Each foot pump has two ball valves, delivery and suction, and one seat design should serve both: 600 a year.

The seat screws down into an M14 × 1 hole in an aluminium block. The hole ends in a 13 mm core and a flat landing round an 11 mm chamber. From landing to mouth it is 16 mm deep for delivery and 11 mm for suction. Above the delivery hole the plunger comes within 4 mm of the mouth. The suction inlet should stand a few millimetres clear of the block, where dirt settles.

An 8 mm steel ball is pressed up against the seat from the chamber by a light spring. In the delivery valve a 3 mm pin comes down through the seat to push the ball off, and oil must flow past it. The oil is mineral; design for 3 MPa. The seat must seal at the landing and at the ball, and come out for service from above.

A threaded plug with a hole through it does the job, turned from C360 brass. Brass cuts cleanly and is soft enough for the throat's lower edge to be coined with a ball, which gives the sealing line.

The throat is 6 mm. An 8 mm ball seats well on it, and round the 3 mm pin it leaves π/4 × (36 − 9) = 21 mm² for oil. The oil holds the ball shut with only 3 × 28.3 = 85 N.

The nose is 12.5 mm across, so it passes the 13 mm core and presses on the landing outside the 11 mm chamber. At 16 mm long the seat is flush in the delivery hole and stands 5 mm proud in the suction hole.

A 6.1 mm hexagon, 6.1 mm deep, takes the key from above. It is barely wider than the throat, so the drilled hole guides the broach.

CAD program (CadQuery, mm):

```python
"""Valve seat. Its nose seats on the chamber's rim, and the throat's lower edge is coined with a ball."""

import math

import cadquery as cq

VALVE_D, VALVE_L, VALVE_NOSE_D, VALVE_NOSE_L, THROAT_D, VALVE_KEY = 14, 16, 12.5, 4, 6, 6.1  # screwed in
LEAD, BREAK = 1, 0.5  # chamfers


def turned(outline):
    """A half section of (diameter, height) corners, revolved about z."""
    return (
        cq.Workplane("XZ")
        .polyline([(d / 2, z) for d, z in outline])
        .close()
        .revolve(360, (0, 0), (0, 1))
    )


seat = turned([(THROAT_D, 0), (VALVE_NOSE_D, 0), (VALVE_NOSE_D, VALVE_NOSE_L - LEAD), (VALVE_D, VALVE_NOSE_L),
               (VALVE_D, VALVE_L - BREAK), (VALVE_D - 2 * BREAK, VALVE_L), (THROAT_D, VALVE_L)])
key = (
    cq.Workplane("XY", origin=(0, 0, VALVE_L))
    .polygon(6, VALVE_KEY / math.cos(math.pi / 6))
    .extrude(-VALVE_KEY)
)

result = seat.cut(key)
```
